A robot's arm has two side links, but only the front one is driven. This part makes the rear one follow.

Datum: the arm's middle plane, on the line through the tie's screw holes. The links' inner faces stand 29 mm to either side, and the links are 4 mm thick. Each has a 2.4 mm screw hole on that line and a 2.5 mm hole 6.5 mm from it, towards the shoulder. 

Both links turn on one shoulder axis, 33 mm from the screw line. They are 52 mm long and lift 130 g between them at the far end. The rear link's half of that is 0.033 N m. If the arm jams, the servo's stall puts up to 0.34 N m through the tie. The rear link may lag by 0.5 mm at its far end in normal work. Ten a year, for dry rooms up to 40 °C.

A link that lags twists the plate and pushes its end sideways. Screws alone resist only the push, so each end also has a peg, 2.3 mm across and 3 mm long, 6.5 mm from the screw. It enters the link's second hole and stays inside its 4 mm thickness.

Plate and pegs are printed as one piece in PA12. The plate is 58 mm long, 20 mm wide and 4.5 mm thick. With a shear modulus of about 600 MPa and a torsion constant of 520 mm⁴, it twists by 33 × 58 / (600 × 520) = 0.0061 rad. That is 0.32 mm at the end of a 52 mm link. If the screws slip in their holes, 0.1 mm of play 33 mm from the shoulder adds 0.16 mm a link, so the lag is to be tested. At stall the shear stress is about 3 MPa.

A 2.2 × 9.5 mm tapping screw goes 5.5 mm into the 1.7 mm pilot hole at each end.

The part in CadQuery (millimetres):

```python
"""Cross plate."""

import cadquery as cq

PILOT = 1.7
LEAD_IN = 0.3
PRINT_PLAY = 0.2
LINK_Y = 29
CROSS_W = 20
CROSS_T = 4.5
CROSS_PEG_D, CROSS_PEG_L, CROSS_PEG_X = 2.5, 3, -6.5

pegs = (
    cq.Workplane("XY")
    .center(CROSS_PEG_X, 0)
    .circle((CROSS_PEG_D - PRINT_PLAY) / 2)
    .extrude(LINK_Y + CROSS_PEG_L, both=True)
)
top_pilot = cq.Workplane("XY", origin=(0, 0, LINK_Y)).circle(PILOT / 2).extrude(-7)
bottom_pilot = cq.Workplane("XY", origin=(0, 0, -LINK_Y)).circle(PILOT / 2).extrude(7)

plate = (
    cq.Workplane("XY")
    .box(CROSS_W, CROSS_T, 2 * LINK_Y)
    .edges("|Z")
    .chamfer(LEAD_IN)
    .union(pegs)
    .faces("<Z or >Z")
    .edges()
    .chamfer(LEAD_IN)
    .cut(top_pilot)
    .cut(bottom_pilot)
)

result = plate
```
